The red knob of a hoist pendant's emergency stop is struck by a gloved hand and twisted to reset.

Datum: axis, z 0 on the legend plate, z outward, x toward the next button, at rest; radii R in mm; angles anticlockwise from x, seen from outside.
- Body: cup R12.8 up to z 16.5, lip seal R13.4, flange R14.2 at z 0 to R13.8 at z 3. Its floor, z 0 to 6, has a hole R4.55 and slots to R5.95 that let 2.5 mm ribs turn 45° clockwise from 90° and 270°.
- Travel 7 mm, ended by the cup.
- Latch slide: two opposite hooks at 0° and 180°, 3.2 wide, z -2 to 0, reaching in to R3.5; they turn with the knob and need 3 mm of free slide in the knob. After that the knob's post must push on the floor of the slide's socket, R4.5, floor at z -7.5.
- Springs: 5 mm wide, z -7.5 to 25; 14 mm wide, from z 6, 17.5 long; wound spring R8.8 to R10, 1.1 mm tang at R9.5 and 122°, to z 25.5.
- Next button: 28.4 mm head, 30 mm away.
- 150 N, 2.2 N m; -25 to +40 °C.
- 30,000 a year.

Unfilled PA6 takes blows and colours well. The knob is injection moulded, with two slides for the windows in its post.

The neighbouring head leaves 15.8 mm of radius. The knob uses 15.5 at its rim and 15.2 on the skirt below. Its ceiling at z 23.5 meets the cup after 7 mm, so a hard blow goes into the body and not into the latch.

The central post is hollow, with a bore of about 6 mm that guides the 5 mm spring. Two windows 5.2 mm high take the 2 mm hooks and leave 3.2 mm of slide. Two ribs on the post end the twist: 2.2 N m puts about 215 N on each, over 1.15 × 6 mm, or 31 MPa.

A thin sleeve hangs from the ceiling between the two larger springs and keeps their coils apart. Small flutes round the rim help the grip, and three sunk arrows show the way to turn.

CAD program (FreeCAD, mm):

```python
"""Stop knob."""

import FreeCAD as App
import Part
from FreeCAD import Vector
from math import atan, pi, radians, sin, sqrt, tan

WIDTH = 78
DRAFT = 0.6
BEZEL_R = 14.2
BEZEL_H = 3
KNOB_R, SKIRT_R, SKIRT_Z, KNURL_Z, KNURL_H, FLUTES, KNOB_TOP, DOME, ARROW_R = 15.5, 15.2, 8, 22, 1.8, 60, 27.5, 1.6, 10
SHOULDER_R, SHOULDER_TOP = 13.8, 4.2
STOP_STROKE = 7
LOST_MOTION = 3
FREE_PLAY = 0.2
CUP_R = 12.8
CEILING = 23.5
ARBOR_R = 8.2
STEP_TOP = 6
POST_R, POST_BORE, POST_END, POST_TOP, RIB_R, RIB_W = 4.3, 3, -4.5, 25, 5.7, 2.5
HOOK_W = 3.2
HOOK_H = 2
COIL_R = 9.4
COIL_WIRE = 1.1
COIL_TURNS = 4.25
COIL_PITCH = 4.1
TANGS = (8, 2)
TANG_BEND = 1.5
TANG_ANGLE = 24
SPRINGS = {
    "Stop spring": (0.9, 14, 5, 29, CEILING - STEP_TOP),
}
ORIGIN, Z_AXIS = Vector(0, 0, 0), Vector(0, 0, 1)


def turned(*profile):
    """A solid of revolution about z from (radius, height) corners."""
    points = [Vector(r, 0, z) for r, z in profile]
    return Part.Face(Part.makePolygon(points + points[:1])).revolve(ORIGIN, Z_AXIS, 360)


def polar(radius, angle, z=0):
    """A point at an angle about z."""
    return App.Rotation(Z_AXIS, angle).multVec(Vector(radius, 0, z))


def arc(start, middle, end):
    return Part.Arc(start, middle, end).toShape()


def tang_tip():
    """The top end of the coil, past the bend into its axial tang."""
    slope = atan(COIL_PITCH / (2 * pi * COIL_R))
    tip = Vector(COIL_R, TANG_BEND * (1 - sin(slope)), CEILING + TANGS[1])
    return App.Rotation(Z_AXIS, 360 * COIL_TURNS + TANG_ANGLE).multVec(tip)


def post_bore():  # guides the 5 mm spring
    return turned((0, POST_END), (POST_BORE, POST_END), (POST_BORE - 0.12, STEP_TOP), (POST_BORE - 0.3, POST_TOP), (0, POST_TOP))


def hook_windows():  # their length beyond the hooks is the lost motion and a little play
    width = HOOK_W + 0.3
    return Part.makeBox(2 * WIDTH, width, HOOK_H + LOST_MOTION + FREE_PLAY, Vector(-WIDTH, -width / 2, -HOOK_H))


def knob_body():
    """The cup with its domed top and rounded shoulder."""
    top, corner = Vector(0, 0, KNOB_TOP), Vector(KNOB_R, 0, shoulder)
    knurl = Vector(KNOB_R - 0.05, 0, KNURL_Z)
    dome_r = (KNOB_R**2 + DOME**2) / (2 * DOME)
    dome_centre = top - Vector(0, 0, dome_r)

    # the fillet touches the side and the dome
    fillet_r = 2
    up = (corner - knurl).normalize()
    inward = Vector(-up.z, 0, up.x)
    offset = corner + inward * fillet_r - dome_centre
    along = offset.dot(up)
    centre = dome_centre + offset + up * (sqrt(along**2 - offset.dot(offset) + (dome_r - fillet_r)**2) - along)
    outward = (centre - dome_centre).normalize()
    side_end = centre - inward * fillet_r
    dome_end = dome_centre + outward * dome_r
    fillet_middle = centre + (outward - inward).normalize() * fillet_r
    dome_middle = dome_centre + (outward + Z_AXIS).normalize() * dome_r

    profile = [(0, KNOB_TOP), (0, CEILING), (CUP_R + 0.15, CEILING), (CUP_R + 0.3, SHOULDER_TOP + STOP_STROKE),
               (SHOULDER_R + 0.2, BEZEL_H + STOP_STROKE + 0.1), (BEZEL_R + 0.05, SKIRT_Z), (SKIRT_R - 0.2, SKIRT_Z),
               (SKIRT_R, KNURL_Z)]
    sides = Part.makePolygon([Vector(r, 0, z) for r, z in profile] + [knurl, side_end])
    section = Part.Wire(sides.Edges + [arc(side_end, fillet_middle, dome_end), arc(dome_end, dome_middle, top)])
    return Part.Face(section).revolve(ORIGIN, Z_AXIS, 360)


def rib_outline(z):
    """The outline of the ribs at a height, wider by the draft."""
    growth = z * tan(radians(DRAFT))
    x, r = RIB_W / 2 + growth, RIB_R + growth
    y = sqrt(r**2 - x**2)
    a, b, c, d = Vector(x, -y, z), Vector(x, y, z), Vector(-x, y, z), Vector(-x, -y, z)
    return Part.Wire([
        Part.makeLine(a, b),
        arc(b, Vector(0, r, z), c),
        Part.makeLine(c, d),
        arc(d, Vector(0, -r, z), a),
    ])


def arrow_cutter(z):
    """A curved arrow: a round-ended arc slot with a pointed head."""
    half, sweep = 0.6, 60
    inner, outer = ARROW_R - half, ARROW_R + half
    head = Part.makePolygon([
        Vector(inner, 0, z), Vector(ARROW_R - 1.6, 0, z), Vector(ARROW_R - 0.8, -4, z),
        Vector(ARROW_R + 1.6, 0, z), Vector(outer, 0, z),
    ])
    tail = polar(ARROW_R, sweep, z) + polar(half, sweep + 90)
    outline = Part.Wire(head.Edges + [
        arc(Vector(outer, 0, z), polar(outer, sweep / 2, z), polar(outer, sweep, z)),
        arc(polar(outer, sweep, z), tail, polar(inner, sweep, z)),
        arc(polar(inner, sweep, z), polar(inner, sweep / 2, z), Vector(inner, 0, z)),
    ])
    return Part.Face(outline).extrude(Vector(0, 0, DOME))


shoulder = KNOB_TOP - DOME
inside, end = SPRINGS["Stop spring"][1] / 2 + 0.15, STEP_TOP + STOP_STROKE + 0.3
arbor = turned((inside, CEILING), (inside + 0.15, end), (ARBOR_R, end), (ARBOR_R + 0.15, CEILING))  # arbor between the two springs
ribs = Part.makeLoft([rib_outline(0), rib_outline(CEILING)], True, True)
post = Part.makeCone(POST_R, POST_R + 0.3, CEILING - POST_END, Vector(0, 0, POST_END))
knob = knob_body().multiFuse([arbor, ribs, post]).removeSplitter()

knob = knob.cut(post_bore()).cut(hook_windows())
knob = knob.cut(Part.makeCone(COIL_WIRE / 2 + 0.15, COIL_WIRE / 2 + 0.1, TANGS[1], tang_tip() - Vector(0, 0, TANGS[1])))

flute = Part.makeCone(0.6, 0.55, KNURL_H, Vector(KNOB_R + 0.3, 0, KNURL_Z))
knob = knob.cut([flute.rotated(ORIGIN, Z_AXIS, (i + 0.5) * 360 / FLUTES) for i in range(FLUTES)])

arrow = arrow_cutter(shoulder + 0.4)
knob = knob.cut([arrow.rotated(ORIGIN, Z_AXIS, angle) for angle in (45, 165, 285)])

result = knob
Part.show(result)
```
